This link joins a robot's shoulder to its elbow, 150 mm away. From the shoulder output's top face (z 0), that output is 54 mm across, with eight M6 threads on a 34 circle and a 4 mm dowel at radius 22.5; its 72 mm housing ends at z −4. The elbow's output faces down at z 14: 44 mm, six M5 threads on 27, a dowel at radius 17.5; its 63 mm housing ends at z 17. Both are greased inside. A 20 mm stop post hangs 94 mm from the shoulder, held by an M5 screw and clocked by a 3 mm dowel 6.5 mm further in toward the shoulder; it is struck with 1.2 kN at z −33. A marker block takes two M3 on top, 109 mm out and ±15 mm across. The link turns between z −13 and 28, and carries 74 N m of torque and 41 N m of tilt. Indoors, 400 a year.

Both output seats must be parallel and true to each other, so the link is milled from 6061 plate: 33 mm thick, 88 wide, with round ends.

The shoulder output enters 11 mm from below, and its M6 heads sink into the top. The elbow output enters 8 mm from above. Its M5 screws come from a 42 mm well below, which leaves a 9 mm web and is closed by a 60 mm cap. Only the last 2 mm of each seat centres the output; the wider rest of the bore clears the fixed housing by 1.5 mm. A small O-ring groove in each seat keeps the grease in.

Three pockets, 10 mm deep, lighten the underside. Through the widest, 41 N m gives 41,000 / 6,700 = 6 MPa, so stiffness counts and not strength. The post sits 16 mm deep in a bored seat that takes the blow; its M5 thread beyond only keeps it in. Paint is masked off the seats.

The part in CadQuery (millimetres):

```python
"""Inner arm. Here z = 0 is its underside, 11 mm below the shoulder output's top face; the elbow lies toward -x."""

import math
import cadquery as cq

INNER_LINK = 150
LEAD_IN = 0.5  # chamfer on seats and spigots
TICK_W, TICK_DEPTH, TICK_L = 1, 0.4, 3  # zero marks
PITCH = {3: 0.5, 4: 0.7, 5: 0.8, 6: 1.0, 8: 1.25}
CLEAR = {3: 3.4, 4: 4.5, 5: 5.5, 6: 6.6, 8: 9}
DOWEL_D = 4
DOWEL_DEPTH = 5.5
BASE_H = 107
PLATE_T, PLATE_GAP = 3, 0.4
SMALL_THREAD = 8  # depth of the blind M3 threads
BLOCK_SCREWS = [(0, -15), (0, 15)]
ARM_BLOCK_X = -INNER_LINK + 41
GEAR_20 = dict(body=72, out=54, out_h=28, out_pcd=34, out_bolts=8, out_screw=6, dowel_r=22.5)
GEAR_17 = dict(body=63, out=44, out_h=31, out_pcd=27, out_bolts=6, out_screw=5, dowel_r=17.5)
OUTPUT_RING = 14
RING_GROOVE_W = 2.2
RING_SQUEEZED = 1.2
RING_STRETCH = 0.3
ARM_Z, ARM_T, ARM_W, ARM_EDGE = 124, 33, 88, 1
GEAR_GAP = 1.5  # round a reducer's housing
ARM_BORE, ARM_BORE_DEPTH, ARM_MARK_L = 11, 7, 7
ELBOW_WELL_D, ELBOW_WELL_DEPTH, CAP_D, CAP_PCD = 42, 16, 60, 50
ARM_POCKETS, ARM_POCKET_DEPTH, ARM_POCKET_R = [(-60, 0, 30, 70), (-98, -28, 34, 18), (-98, 28, 34, 18)], 10, 7  # x, y, length, width
POST_D = 20
SHOULDER_POST_X = -94
SHOULDER_POST_SEAT = 16
SHOULDER_POST_SCREW = 5
SHOULDER_POST_THREAD = 10
POST_DOWEL_D = 3
POST_DOWEL_X = 6.5
POST_DOWEL_DEPTH = 4.5
DECK_Z = 180
ELBOW_OUT_Z = DECK_Z - GEAR_17["out_h"]


def ring(pcd, count, start=0, x=0):
    """The points of a bolt circle."""
    turns = [math.radians(start + 360 * k / count) for k in range(count)]
    return [(x + pcd / 2 * math.cos(t), pcd / 2 * math.sin(t)) for t in turns]


def dowel_at(gear, x=0):
    """The clocking dowel stands between two bolts of a reducer's output."""
    return ring(2 * gear["dowel_r"], 1, 180 / gear["out_bolts"], x)[0]


def on(part, plane, points):
    """Places on a face, for holes that go into it."""
    return part.copyWorkplane(cq.Workplane(plane)).pushPoints(points)


def top(z):
    return cq.Plane((0, 0, z), (1, 0, 0), (0, 0, 1))


def under(z):
    """A face that looks down; its x and y are the piece's y and x."""
    return cq.Plane((0, 0, z), (0, 1, 0), (0, 0, -1))


def below(part, z, points):
    return on(part, under(z), [(y, x) for x, y in points])


def tapped(places, d, depth):
    """A blind thread, with its core hole two pitches deeper."""
    return places.cboreHole(d - PITCH[d], d, depth, depth + 2 * PITCH[d])


def reamed(places, d, depth):
    """A blind H7 hole, with its pilot hole a little deeper."""
    return places.cboreHole(d - 0.2, d, depth, depth + 0.6)


def seat(places, d, depth):
    """A bore with a lead-in."""
    r = d / 2
    profile = [(0, 0), (r + LEAD_IN, 0), (r, -LEAD_IN), (r, -depth), (0, -depth)]
    tool = cq.Workplane("XZ").polyline(profile).close().revolve(360, (0, 0, 0), (0, 1, 0)).val()
    return places.cutEach(lambda loc: tool.moved(loc), True)


def ring_groove(places, ring_bore):
    """The face groove of an O-ring."""
    r = (ring_bore + RING_STRETCH) / 2
    return places.circle(r + RING_GROOVE_W).circle(r).cutBlind(-RING_SQUEEZED)


SHOULDER_SEAT = BASE_H + GEAR_20["out_h"] - ARM_Z  # depths of the two output seats
ELBOW_SEAT = ARM_Z + ARM_T - ELBOW_OUT_Z
OUTPUT_PILOT = 2

elbow = [(-INNER_LINK, 0)]
arm = (
    cq.Workplane("XY")
    .center(-INNER_LINK / 2, 0)
    .slot2D(INNER_LINK + ARM_W, ARM_W)
    .extrude(ARM_T)
    .faces("|Z")
    .edges()
    .chamfer(ARM_EDGE)
)

# shoulder: the reducer's output enters from below, its screws from above
arm = seat(below(arm, 0, [(0, 0)]), GEAR_20["body"] + 2 * GEAR_GAP, SHOULDER_SEAT - OUTPUT_PILOT)
arm = seat(below(arm, SHOULDER_SEAT - OUTPUT_PILOT, [(0, 0)]), GEAR_20["out"], OUTPUT_PILOT)
arm = on(arm, top(ARM_T), ring(GEAR_20["out_pcd"], GEAR_20["out_bolts"])).cboreHole(
    CLEAR[GEAR_20["out_screw"]], ARM_BORE, ARM_BORE_DEPTH, ARM_T
)
arm = reamed(below(arm, SHOULDER_SEAT, [dowel_at(GEAR_20)]), DOWEL_D, DOWEL_DEPTH)
arm = ring_groove(below(arm, SHOULDER_SEAT, [(0, 0)]), OUTPUT_RING)
arm = below(arm, 0, [(ARM_W / 2, 0)]).hole(TICK_W, TICK_L)  # the shoulder's zero mark
# and its line on the top
arm = on(arm, top(ARM_T), [(ARM_W / 2, 0)]).slot2D(2 * ARM_MARK_L + TICK_W, TICK_W).cutBlind(-TICK_DEPTH)

# elbow: the output enters from above, its screws from a capped well below
arm = seat(on(arm, top(ARM_T), elbow), GEAR_17["body"] + 2 * GEAR_GAP, ELBOW_SEAT - OUTPUT_PILOT)
arm = seat(on(arm, top(ARM_T - ELBOW_SEAT + OUTPUT_PILOT), elbow), GEAR_17["out"], OUTPUT_PILOT)
arm = reamed(on(arm, top(ARM_T - ELBOW_SEAT), [dowel_at(GEAR_17, -INNER_LINK)]), DOWEL_D, DOWEL_DEPTH)
arm = ring_groove(on(arm, top(ARM_T - ELBOW_SEAT), elbow), OUTPUT_RING)
arm = below(arm, 0, elbow).hole(ELBOW_WELL_D, ELBOW_WELL_DEPTH)
arm = seat(below(arm, 0, elbow), CAP_D + 2 * PLATE_GAP, PLATE_T)
arm = below(arm, 0, ring(GEAR_17["out_pcd"], GEAR_17["out_bolts"], x=-INNER_LINK)).hole(
    CLEAR[GEAR_17["out_screw"]], ARM_T
)
arm = tapped(below(arm, PLATE_T, ring(CAP_PCD, 3, x=-INNER_LINK)), 3, SMALL_THREAD)

# pockets between ribs
for x, y, length, width in ARM_POCKETS:
    pocket = (
        cq.Workplane("XY", origin=(x, y, 0))
        .box(length, width, ARM_POCKET_DEPTH, centered=(True, True, False))
        .edges("|Z")
        .fillet(ARM_POCKET_R)
    )
    arm = arm.cut(pocket)

arm = seat(below(arm, 0, [(SHOULDER_POST_X, 0)]), POST_D, SHOULDER_POST_SEAT)
arm = tapped(below(arm, SHOULDER_POST_SEAT, [(SHOULDER_POST_X, 0)]), SHOULDER_POST_SCREW, SHOULDER_POST_THREAD)
arm = reamed(
    below(arm, SHOULDER_POST_SEAT, [(SHOULDER_POST_X + POST_DOWEL_X, 0)]), POST_DOWEL_D, POST_DOWEL_DEPTH
)
arm = tapped(on(arm, top(ARM_T), [(ARM_BLOCK_X + x, y) for x, y in BLOCK_SCREWS]), 3, SMALL_THREAD)

result = arm
```
